The 10-litre polyethylene tank of a spraying drone needs a neck for a bought screw cap, M110 × 3. The tank has a 76 mm hole in a 2.5 mm wall and is flat out to 45 mm from the hole's axis. Tightened, the cap measures 17 mm from its rim to the face of its seal, and its thread ends 4.3 mm short of that face. The seal ring covers diameters from 98 to 110. The operator pours from a can, so the opening should be as wide as the tank allows. Pressure inside stays below 0.03 bar. The joint must stay tight against crop-protection liquids and cleaning agents, and be permanent. Sixty a year are wanted.

A permanent, tight joint to a polyethylene tank calls for the same plastic, so the neck is HDPE and is spin-welded on. For 60 a year I turn it from hollow rod; a mould for so large a thread would not pay.

The foot is 90 mm across, all the flat that the tank offers. Around the hole this leaves a weld face about 7 mm wide. A spigot 4 mm long centres the neck in the hole while it spins, and keeps a throat of 70 mm.

Above the foot the neck widens to the M110 thread, which starts 8 mm up. The bore there is 102 mm and leaves about 2 mm under the thread's root, enough for the 25 N with which 0.03 bar lifts the cap.

The neck is 22 mm high, so the cap's rim stays 5 mm clear of the tank. Just over three turns engage, and a flat lip 2.5 mm wide meets the seal.

The part in build123d (millimetres):

```python
"""Filler neck."""

from build123d import *

NECK_THREAD = 110
NECK_BORE = 102
NECK_H = 22
NECK_HOLE = 76
NECK_FOOT = 90
NECK_SHOULDER = 8
NECK_OUTSIDE = [(NECK_HOLE / 2 - 0.7, -4), (NECK_HOLE / 2 - 0.2, -3.5), (NECK_HOLE / 2 - 0.1, 0), (NECK_FOOT / 2, 0), (NECK_FOOT / 2 + 0.1, 1), (NECK_THREAD / 2, NECK_SHOULDER), (NECK_THREAD / 2, NECK_H - 1.5),
                (NECK_THREAD / 2 - 1.5, NECK_H)]
NECK_INSIDE = [(NECK_HOLE / 2 - 3.2, -4), (NECK_HOLE / 2 - 3, 2.5), (NECK_FOOT / 2 - 2, 3.8), (NECK_BORE / 2 - 0.2, NECK_SHOULDER + 1.5), (NECK_BORE / 2, NECK_H)]
profile = NECK_OUTSIDE + NECK_INSIDE[::-1]
axis = Axis.Z

with BuildPart() as piece:
    with BuildSketch(Plane.XZ):
        Polygon(*(profile if axis == Axis.Z else [(x, r) for r, x in profile]), align=None)
    revolve(axis=axis)

result = piece.part
```
